Two cross tubes raise a mower deck, and a bar couples them so that the deck stays level. Each tube needs one lever for that bar.

The datum is the tube's axis. The tube is steel, 32 mm outside. The bar's pin lies 65 mm from the axis and parallel to it, straight up when the deck's arms are level. The pin is a bought shoulder screw with a 12 mm shoulder and an M10 thread 16.4 mm long. A thin lock nut, 5 mm high, goes on behind. The bar runs 1 mm from your lever's face.

The tube turns 28 degrees each way.

If the deck snags at the rear while the actuator pulls its utmost, the whole lift load passes through the bar: 5.9 kN at the pin, square to the lever. There will be grass, wet and vibration. 600 a year.

A flat lever cut from plate is enough, because the load lies nearly in its plane. I take 8 mm S235, laser-cut and welded round the tube.

The 8 mm comes from the pin. It gives the M10 thread a fair length in the plate and leaves 8.4 mm of the screw beyond, enough for the 5 mm lock nut.

The outline is two rounds joined by tangents: 27 mm radius at the tube and 17 at the pin. It is widest where it bends most. At the edge of the tube's hole it is about 50 mm deep, so 5,900 × 49 mm / 3,280 mm³ = 88 MPa.

The tube's hole is 32.4 mm, so the lever slides along to its place before welding. The ring of plate round it is about 11 mm wide and gives the weld a solid base. The pin's hole is tapped after cutting, and the lever is coated with the tube.

The model, in CadQuery:

```python
"""Lift crank, drawn lying flat: the tube's axis is Z, and +X, toward the pin, is up on the mower."""

from math import acos, cos, degrees, radians, sin
import cadquery as cq

LINK_T = 8
CRANK = 65
LIFT_TUBE_D = 32


def polar(radius, angle, centre=(0, 0)):
    return centre[0] + radius * cos(radians(angle)), centre[1] + radius * sin(radians(angle))


length = CRANK
eye = 10
tube_r = LIFT_TUBE_D / 2 + 11
pin_r = 17
pin = (length, 0)

# angle from +X at which the straight sides touch both round ends
touch = degrees(acos((tube_r - pin_r) / length))

link = (
    cq.Workplane("XY")
    .moveTo(*polar(tube_r, -touch))
    .lineTo(*polar(pin_r, -touch, pin))
    .threePointArc((length + pin_r, 0), polar(pin_r, touch, pin))
    .lineTo(*polar(tube_r, touch))
    .threePointArc((-tube_r, 0), polar(tube_r, -touch))
    .close()
    .moveTo(0, 0)
    .circle((LIFT_TUBE_D + 0.4) / 2)
    .moveTo(length, 0)
    .circle(eye / 2)
    .extrude(LINK_T)
)

result = link
```
